- Arched white cover above an advertising screen, at the top of a robot's column. Two speakers sound through it.
- Datum: floor, centre plane, and the front face of a steel bracket behind it (depth 0, forward positive).
- Below: the front cover ends level at height 1040.
- Above: a dark hood follows an arch that springs at 1040, half width 125.3, rise 95.3.
- The body's front surface here is about 40 mm ahead of the bracket at the centre plane, and curves back to 7 mm at the arch's feet, where the hood's rear half begins behind it.
- The screen overlaps it up to height 1090. The screen's back is 21 mm ahead of the bracket at height 1058 and leans rearward by 3 degrees.
- Bracket: M4 threads at x = ±60, height 1058.
- Speakers: oval, 46 × 26 mm, at x = ±56, height 1108, front rim 23 mm ahead of the bracket; taped in.
- Must come off without marks on the visible face. 4,000 a year.

Both threads in the bracket lie below the screen's top edge. I put the screws there, in two cups that reach back to the bracket, and the screen hides them once it is fitted. Each cup is 13 mm across, with a 2.4 mm floor and room for an M4 head.

The cover is ABS, 3 mm thick and painted. Injection moulding forms the speaker openings in the same shot: pins make 1.7 mm holes at 3.4 × 2.95 mm spacing, about 23 % open. Shallow dimples round them let the pattern fade out. Behind each grille an oval wall carries the speaker, whose rim is taped to the wall's flat end. Nothing there centres it: it is lined up by eye with the wall's outer edge, which stands 0.2 mm proud of the rim all round.

The lower part steps back into a flat recess that leans 3 degrees, so the screen lies in it. The arch and the lower edge keep 0.3 mm from the neighbours. The mould feeds at a point behind the screen, which is drilled out to an 8 mm hole.

The model, in build123d:

```python
"""Collar. z is the height above the floor; y points rearward, and the bracket's front face lies at y = -213."""

import math
from build123d import *

WALL, SKIN = 3, 2.4  # the cover's wall; the floor of the screw cups
ROOT = 0.75  # radius in the long inside corners
GAP = 0.3  # at the seams between covers
LEAN, DRAFT = math.tan(math.radians(1.5)), math.tan(math.radians(0.75))  # on show faces; on bosses and ribs
CLEAR = {3: 3.4, 4: 4.5, 5: 5.5, 6: 6.6}  # ISO 273 clearance holes
SIDES = (1, -1)
FRONT_HULL = [(10, 199, 0, -242, 2.9, 53), (24, 206, 0, -247, 2.9, 58), (44, 216, 0, -255, 2.8, 65), (70, 228, 0, -263, 2.65, 67), (100, 236, 0, -273, 2.5, 62),
              (130, 239.5, 0, -282, 2.45, 42), (150, 240, 0, -281, 2.45, 25), (186, 240, 0, -278, 2.45, 0), (260, 239, 0, -278, 2.48, 0), (450, 234, 0, -277, 2.56, 0),
              (700, 220, 0, -269, 2.5, 0), (900, 210, 0, -261, 2.45, 0), (1040, 204, 0, -256, 2.45, 0), (1160, 199, 0, -252, 2.45, 0)]
FOOT_AT, FOOT_BLEND = (130, 198), 14
BAY = [(-220, 366, -204.8, 366), (-218, 335, -202, 338), (-210, 308, -194, 316), (-194, 287, -181, 299), (-172, 274, -163, 287), (-145, 267, -141, 282),
       (-115, 263, -114, 281), (-60, 260, -60, 281), (0, 259, 0, 281), (60, 260, 60, 281), (120, 263, 119, 281), (150, 267, 147, 282), (178, 274, 169, 287),
       (200, 287, 189, 299), (216, 308, 203, 316), (224, 335, 212, 338), (226, 366, 215, 366)]
FRONT_SEAM, WELL_TOP, LINER_Y, _ = BAY[0]
COLLAR_Z = 1040
COLLAR = (125, 95, 2.3)
UPRIGHT_X = 70
CORE_X = 10
BOLT_X = UPRIGHT_X - CORE_X
FRONT_FACE = -213
COLLAR_SCREW = (BOLT_X, 1058)
SCREEN = (181, 325)
SCREEN_ROUND = 95
SCREEN_T = 27
SCREEN_TILT = 3
SCREEN_AT = Pos(0, -276.5, 765) * Rot(90 - SCREEN_TILT, 0, 0)
GRILLE_AT, GRILLE, GRILLE_HALO, SPEAKER_Y = (56, 1108), (20.5, 10.5), (25, 17.5), -236
X, Y, Z = Vector(1, 0, 0), Vector(0, 1, 0), Vector(0, 0, 1)
CUT = Mode.SUBTRACT


def block(x0, x1, y0, y1, z0, z1):
    return Solid.make_box(abs(x1 - x0), abs(y1 - y0), abs(z1 - z0), Plane(origin=(min(x0, x1), min(y0, y1), min(z0, z1))))


def rod(at, way, length, d, taper=0.0):
    """A round bar from at along way; taper widens it as it goes."""
    plane = Plane(origin=at, z_dir=way)
    return Solid.make_cone(d / 2, d / 2 + taper * length, length, plane) if taper else Solid.make_cylinder(d / 2, length, plane)


def inside_corners(part, shortest=0.0, turn=30):
    """The edges along which two faces of a part meet in an inside corner of so many degrees or more."""
    sides = {}
    for face in part.faces():
        for edge in face.edges().filter_by(lambda e: e.length > shortest):
            sides.setdefault(edge, []).append(face)
    bend = lambda edge, a, b: a.normal_at(edge @ 0.5).get_signed_angle(b.normal_at(edge @ 0.5), edge % 0.5)
    return ShapeList(edge for edge, faces in sides.items() if len(faces) == 2 and bend(edge, *faces) < -turn)


def pair(x, *rest):
    return [(s * x, *rest) for s in SIDES]


def level(rows, at):
    """The row at any station, on curves that pass through the rows and never overshoot them."""
    k = max([0] + [i for i, row in enumerate(rows[:-1]) if row[0] <= at])
    rate = lambda i, j: (rows[i + 1][j] - rows[i][j]) / (rows[i + 1][0] - rows[i][0])

    def slope(i, j):
        p, q = rate(max(i - 1, 0), j), rate(min(i, len(rows) - 2), j)
        return 2 * p * q / (p + q) if p * q > 0 else 0

    h = rows[k + 1][0] - rows[k][0]
    t = (at - rows[k][0]) / h
    return [(1 + 2 * t) * (1 - t) ** 2 * rows[k][j] + t * (1 - t) ** 2 * h * slope(k, j) + t * t * (3 - 2 * t) * rows[k + 1][j] + t * t * (t - 1) * h * slope(k + 1, j)
            for j in range(1, len(rows[0]))]


def steps(a, b, count):
    return [a + (b - a) * k / count for k in range(count + 1)]


def bow(half, depth, n, lean=0.0, count=24):
    """Points of half a superellipse, from (half, 0) over (0, depth); its sides lean in for draft."""
    points = []
    for angle in steps(0, math.pi, count):
        c, s = math.cos(angle), abs(math.sin(angle))
        r = (abs(c) ** n + s ** n) ** (-1 / n)
        points.append(((half - lean * depth * r * s) * r * c, depth * r * s))
    return points


def footed(points, radius, inset):
    """The bow with a round foot blended in on each side, and then inset; this cover has no feet."""
    right = []
    for u, v in points[:len(points) // 2 + 1]:  # the foot's flank leans in 6 degrees
        r = math.hypot(u, v)
        inside = radius ** 2 - ((FOOT_AT[0] * v - FOOT_AT[1] * u) / r) ** 2
        foot = (FOOT_AT[0] * u + FOOT_AT[1] * v) / r + math.copysign(math.sqrt(abs(inside)), inside)
        grown = (max(r, foot) + max(FOOT_BLEND - abs(r - foot), 0) ** 2 / (4 * FOOT_BLEND)) / r
        right.append(Vector(min(u * grown, right[-1].X - 4 * LEAN * (v * grown - right[-1].Y)) if right and u > FOOT_AT[0] else u * grown, v * grown))
    normals = [X, *((b - a).cross(Z).normalized() for a, b in zip(right, right[2:])), Y]
    right = [tuple(p - normal * inset)[:2] for p, normal in zip(right, normals)]
    return right + [(-u, v) for u, v in right[-2::-1]]


def spline(points, way=None, lean=0.0):
    """A smooth edge through points; with way, it leaves along way and comes back against it."""
    ends = way and [(way * s - X * lean) * (points[1] - points[0]).length for s in SIDES]
    return Edge.make_spline(points, ends, parameters=list(range(len(points))), scale=False)


def contour(rows, z, inset=0.0, feet=False):
    """The level curve of a body at height z, inset from its surface."""
    (half, base, crown, n, foot), above = level(rows, z), level(rows, z + 0.01)
    steep = lambda j, value: inset * math.hypot(1, (above[j] - value) / 0.01)
    if feet:
        points = footed(bow(half, abs(crown - base), n, LEAN, 64), foot, steep(0, half))
    else:
        points = bow(half - steep(0, half), abs(crown - base) - steep(2, crown), n, LEAN, 32 if n > 3.1 else 24)
    way = Y * math.copysign(1, crown - base)
    return spline([Vector(u, base, z) + way * v for u, v in points], way, LEAN)


def closed(edge, *corners):
    path = [edge @ 1, *corners, edge @ 0]
    return Wire([edge, *(Edge.make_line(a, b) for a, b in zip(path, path[1:]))])


def channel(outer, inner):
    return Wire([outer, Edge.make_line(outer @ 1, inner @ 1), inner, Edge.make_line(inner @ 0, outer @ 0)])


def shell(rows, z0, z1, count, wall=WALL, feet=False):
    return Solid.make_loft([channel(contour(rows, z, 0, feet), contour(rows, z, wall, feet)) for z in steps(z0, z1, count)])


def filled(rows, z0, z1, count, inset=0.0, feet=False):
    return Solid.make_loft([closed(contour(rows, z, inset, feet)) for z in steps(z0, z1, count)])


def oval(size, n, cap=None):
    """Outline of a full oval as a function of inset and height; with cap, only its two ends are curved, so deep."""
    def outline(inset, z):
        straight = size[1] - cap if cap else 0
        points = bow(size[0] - inset, size[1] - straight - inset, n)
        top, low = (spline([Vector(u, s * (straight + v), z) for u, v in points], Y * s) for s in SIDES)
        return channel(top, low) if cap else Wire([top, low])
    return outline


def swept(outline, *runs, ring=False):
    """A section carried round an outline. It passes through stations (inset, z); a list of stations is a smooth curve.
    Flat faces close it at its first and last station, unless it is a ring."""
    runs = [run if isinstance(run, list) else [run] for run in runs]
    joints = [(a[-1], b[0]) for a, b in zip(runs, runs[1:] + runs[:ring]) if math.dist(a[-1], b[0]) > 1e-6]
    faces = [f for run in runs + joints if len(run) > 1 for f in Shell.make_loft([outline(*s) for s in run], ruled=len(run) == 2).faces()]
    solid = Solid(Shell(faces + ([] if ring else [Face(outline(*runs[0][0])), Face(outline(*runs[-1][-1]))])))
    return solid.fix() if solid.volume > 0 else Solid(solid.wrapped.Reversed()).fix()


def arch(z, size, y0, y1, grow=0.0):
    """An arch that springs at z, with all that lies under it, drawn out from y0 to y1."""
    edge = spline([Vector(u, y0, z + v) for u, v in bow(size[0] + grow, size[1] + grow, size[2])], Z)
    wide = size[0] + grow + 30
    return Solid.extrude(Face(closed(edge, Vector(-wide, y0, z - 600), Vector(wide, y0, z - 600))), Y * (y1 - y0))


screen_outline = oval(SCREEN, 3, SCREEN_ROUND)


def screen_recess(grow):
    return SCREEN_AT * swept(screen_outline, (-0.4 - grow, -SCREEN_T - grow), (-3.4 - grow, 13 - grow))


def recess_y(z, depth=0.0):
    """y of the screen recess's floor at height z, depth behind it."""
    floor = Plane(SCREEN_AT * Pos(0, 0, -SCREEN_T - depth))
    return floor.origin.Y + (z - floor.origin.Z) * math.tan(math.radians(SCREEN_TILT))


def front_skin(z0, z1, count):
    """A stretch of the white front, with the flat recess that the screen lies in."""
    pan = screen_recess(WALL) & filled(FRONT_HULL, z0 - 5, z1 + 5, count, WALL / 2) & block(-200, 200, -300, 0, z0, z1)
    return (shell(FRONT_HULL, z0, z1, count) + pan) - screen_recess(0)


def grille_holes():
    """Holes over each speaker; round them the pattern fades out in dimples."""
    holes = []
    for u, v in ((3.4 * (column + row % 2 / 2), 2.95 * row) for row in range(-6, 7) for column in range(-8, 8)):
        out = math.hypot(u / GRILLE_HALO[0], v / GRILLE_HALO[1])
        for x, z in pair(GRILLE_AT[0] + u, GRILLE_AT[1] + v):
            half, _, crown, n, _ = level(FRONT_HULL, z)
            face = crown * (1 - (abs(x) / (half + LEAN * crown)) ** n) ** (1 / n)
            if math.hypot(u / GRILLE[0], v / GRILLE[1]) < 0.97:
                holes.append(rod((x, SPEAKER_Y, z), -Y, 25, 1.7))
            elif out < 1:
                holes.append(rod((x, face + 0.8, z), -Y, 5, 1.5 if out < 0.85 else 1.1))
    return holes


COLLAR_SPRUE, COLLAR_SPRUE_D = (0, recess_y(COLLAR_SCREW[1]), COLLAR_SCREW[1]), 8  # drilled out, behind the screen

x, z = COLLAR_SCREW
with BuildPart() as collar:
    add(front_skin(COLLAR_Z + GAP, COLLAR_Z + 105, 2) & arch(COLLAR_Z, COLLAR, -300, FRONT_SEAM - GAP))
    inside = filled(FRONT_HULL, COLLAR_Z, COLLAR_Z + 105, 2, WALL / 2)
    for s in SIDES:  # speaker seats and screw cups
        ring = swept(oval(GRILLE, 2), (-1, 0), (-2.8, 0), (-3.1, 20), (-0.7, 20), ring=True)
        add((Pos(s * GRILLE_AT[0], SPEAKER_Y, GRILLE_AT[1]) * Rot(90, 0, 0) * ring) & inside)
        add(rod((s * x, FRONT_FACE, z), -Y, FRONT_FACE - recess_y(z, WALL / 2), 13, DRAFT))
    fillet(inside_corners(collar.part, 30), ROOT)
    add([cut for s in SIDES for cut in (rod((s * x, FRONT_FACE - SKIN, z), -Y, 30, 8.4, DRAFT), rod((s * x, FRONT_FACE, z), -Y, 5, CLEAR[4]))], mode=CUT)
    add([*grille_holes(), rod(Vector(COLLAR_SPRUE) - Y, Y, WALL + 2, COLLAR_SPRUE_D)], mode=CUT)

result = collar.part
```
